Three joints of a robot arm each need this hub on the end of a hollow motor shaft; 300 a year. Sizes in mm from the shaft's end, positive toward the motor.
- The shaft's end is 23.96 across. A brake hub on it ends at +8.
- The brake's face is at +5, and its bore of 29.4 stands still.
- Outside, the hub carries an optical code ring, 37 × 44 × 5, from −8 to −3.
- Inside, it carries a ball bearing, 27 outside and 4 wide, from −4.5 to −0.5, for a tube that turns slowly within the shaft.
- A ring magnet on that tube, 35 across, starts at −5. Its field must not be disturbed.
- Speed is about 1,800 rpm, with almost no torque.
- It must come off for service without breaking a bond to the shaft.

Two things must run true to the shaft here, the code ring and the tube's bearing. I therefore turn the bore, the bearing seat and the ring's spigot in one chucking. Aluminium 6061 is light and not magnetic, so at rest it leaves the field of the magnet 0.5 mm away as it is. At 1,800 rpm that field drives eddy currents in the hub, which turn the field slightly. They are weak, as the skin depth at 30 turns a second is 18 mm and the flange is 7.5 thick, but how far they turn the field at full speed must be measured on the first joint.

The bore of 23.98 slides on the shaft with 0.02 of play and grips it over 8 mm, up to the brake's hub, which sets its position. One radial M3 set screw is enough, as the hub drives only a ring and a small bearing, and it makes the hub removable.

The flange is 44 across, as wide as the code ring, and stops 0.5 short of the brake. A nose of 28.6 goes on into the brake's bore with 0.4 all round, so the grip costs no extra length. On the other side, a spigot 1.5 long centres the code ring.

The model, in build123d:

```python
"""Encoder hub L. On the rotor shaft's end: it carries the motor's ring outside, and the centre tube's bearing inside.

The shaft's end lies at z = -98, and +z points toward the motor.
"""

import math
from types import SimpleNamespace as Sizes
from build123d import *

def both(size, middle=0):
    return (middle - size, middle + size)


PITCH = {2.5: 0.45, 3: 0.5, 4: 0.7, 5: 0.8, 6: 1, 8: 1.25, 10: 1.5, 20: 1.5, 22: 1.5, 118: 1}
H7 = 0.01  # on the radius: the bearing's seat lies this much over its nominal size, and the code ring's spigot this much under
LARGE = Sizes(
    tag="L", ratio=121, screw=4, small_screw=3,
    barrel_d=124, barrel_len=112, cavity_d=116, ring_z=-52, neck_z=-56, neck_d=100, neck_bore=91, cap_h=14, cap_bore=106,
    gear_d=110, fixed_pcd=102, fixed_count=12, gear_screw_len=35, spline_d=85, flex_d=63.5, out_pcd=77, out_count=12,
    race_d=86, race_bore=68, seal_d=92, seal_z=(-7, -3), seal_flange_z=-9,
    spline_z=-11, race_z=(-28, -12), hat_z=-31, seat_z=-36, pilot_d=92,
    rim_d=116, face_z=3, spigot_d=98, spigot_z=16, radial_z=9.5, pin=6, pin_depth=10, dish_d=60,
    shaft_d=25, shaft_bore=21, collar_d=42, generator_pcd=35, tube=(20, 17), bearing=(25, 37, 7), inner_ring=28.8, bearing_name="6805",
    wall_z=-34, stator=(76, 46), stator_z=(-71, -35), cup_d=88, cup_z=-73.5, plate_z=-79, post_pcd=82, post_count=4,
    generator_z=(-13, -3), boss_z=-25, rotor_z=-67.5, post_z=-79, bus_z=-70,
    brake_d=60, brake_pcd=52, brake_z=-93, brake_len=20, encoder_d=44, encoder_z=-106, board_z=-109, board_d=90, lead_r=33.5, lead_d=6,
    tube_bearing_d=27, tube_bearing_name="6704", notch=(6, 18), bus_d=7, bus_y=-3, plug_r=24, plug_x=(-31, 17), plug_y=3, pegs=both(6.85),
    magnet_d=35, hub_screw=8, contacts=5)
TUBE_BEARING_W = 4
HUB_GRIP = 8
MOTOR_RING = (3.5, 5)
HUB_SCREW_ANGLE = 30


def sin(degrees):
    return math.sin(math.radians(degrees))


def tan(degrees):
    return math.tan(math.radians(degrees))


def outline(corners):
    """A face through corners (x, y), (x, y, radius) or (x, y, -chamfer)."""
    points, edges, ends = [Vector(*c[:2]) for c in corners], [], []
    for k, corner in enumerate(corners):
        at, size = points[k], corner[2] if len(corner) > 2 else 0
        back, on = (points[k - 1] - at).normalized(), (points[(k + 1) % len(points)] - at).normalized()
        half = back.get_angle(on) / 2
        reach = size / tan(half) if size > 0 else -size
        start, end = at + back * reach, at + on * reach
        if size > 0:
            edges.append(Edge.make_three_point_arc(start, at + (back + on).normalized() * (size / sin(half) - size), end))
        elif size < 0:
            edges.append(Edge.make_line(start, end))
        ends.append((start, end))
    edges += [Edge.make_line(a[1], b[0]) for a, b in zip(ends, ends[1:] + ends[:1]) if (a[1] - b[0]).length > 1e-6]
    face = Face(Wire(edges))
    return face if face.normal_at().Z > 0 else Face(Wire(edges[::-1])) if Face(Wire(edges[::-1])).normal_at().Z > 0 else -face


def spun(corners):
    """The solid that an outline (radius, z) sweeps round the z axis."""
    return Solid.revolve(Plane.XZ * outline(corners), 360, Axis.Z)


def ring(bore, outside, z0, z1):
    return spun([(bore / 2, z0), (outside / 2, z0), (outside / 2, z1), (bore / 2, z1)])


def hole(d, depth):
    add(ring(0, d, -depth, 0.1), mode=Mode.SUBTRACT)


def tapped(thread, depth, through=False, pitches=3):
    """A blind one is drilled so many pitches deeper than its thread."""
    hole(thread, depth)
    if not through:
        hole(thread - PITCH[thread], depth + pitches * PITCH[thread])


def circle_of(pcd, count, z, start=0):
    """Places on a bolt circle, each with its z axis along the circle's."""
    return [Rot(0, 0, start + 360 * k / count) * Pos(pcd / 2, 0, z) for k in range(count)]


def radially(d, count, z, start=0):
    """Places round a cylinder, each with its z axis pointing outward."""
    return [at * Rot(0, 90, 0) for at in circle_of(d, count, z, start)]


def hub_screw(j, d):
    return radially(d, 1, j.brake_z - 3, HUB_SCREW_ANGLE)[0]


def tube_bearing_z(j):
    return j.encoder_z + 3.5


def shaft_end_z(j):
    return tube_bearing_z(j) + TUBE_BEARING_W + 0.5


j = LARGE

bore, nose, seat, r = j.shaft_d / 2 - 0.51, j.shaft_d / 2 + 1.8, j.tube_bearing_d / 2 + H7, j.encoder_d / 2
low, top, back, front = tube_bearing_z(j), shaft_end_z(j) + HUB_GRIP, j.encoder_z + MOTOR_RING[1], j.brake_z - 0.5
spigot = r - MOTOR_RING[0] - H7
with BuildPart() as hub:
    add(spun([(seat, low, -0.3), (spigot, low, -0.3), (spigot, back), (r, back), (r, front), (nose, front), (nose, top, -0.3), (bore, top, -0.3),
              (bore, low + TUBE_BEARING_W), (seat, low + TUBE_BEARING_W)]))
    with Locations(hub_screw(j, 2 * r)):
        tapped(3, r - bore + 1, through=True)

result = hub.part
```
